The sprung lid of an autoclave swings through 90° on a fixed steel pin. A bearing is needed where the pin passes each of the lid's two side plates.

- Side plate: 4 mm stainless, with an 18.0 mm hole.
- Pin: ground stainless, 13.94 mm.
- A fixed lug stands 2.7 mm from the plate's outer face. Lid and lug must not rub.
- A loose sleeve on the pin ends 2.5 mm from the plate's inner face.
- The springs push harder than the lid weighs, so each bearing carries up to 1 kN.
- It is hidden under a cover and gets no oil.

On the bare 4 mm plate, 1 kN would press on the pin at 1000 / (14 × 4) = 18 MPa, stainless on stainless. That would gall. A phosphor bronze bush 8 mm long halves the pressure to 9 MPa and runs dry.

The bush is turned in one piece. Its spigot is 18.04 mm across for a press fit, with a tapered nose that starts it straight. It is 6 mm long, so it stands 2 mm inside the plate and leaves 0.5 mm before the sleeve.

A flange 24 mm across and 2 mm thick sits outside. It stops the bush going through and keeps the lid centred, with 0.7 mm to the lug, bronze against steel if they touch.

The 14 mm bore gives the pin 0.06 mm of play. Pressing the spigot in, 0.04 mm oversize, closes the bore by up to about 0.03 mm and would take half of that, so the bore is reamed back to 14 mm once the bush is in the plate.

CAD program (CadQuery, mm):

```python
"""Hinge bush."""

import cadquery as cq

PIN_D = 14

points = [(PIN_D / 2, -6), (8.7, -6), (9.02, -5.2), (9.02, 0), (12, 0), (12, 2), (PIN_D / 2, 2)]

result = cq.Workplane("XZ").polyline(points).close().revolve(360, (0, 0, 0), (0, 1, 0))
```
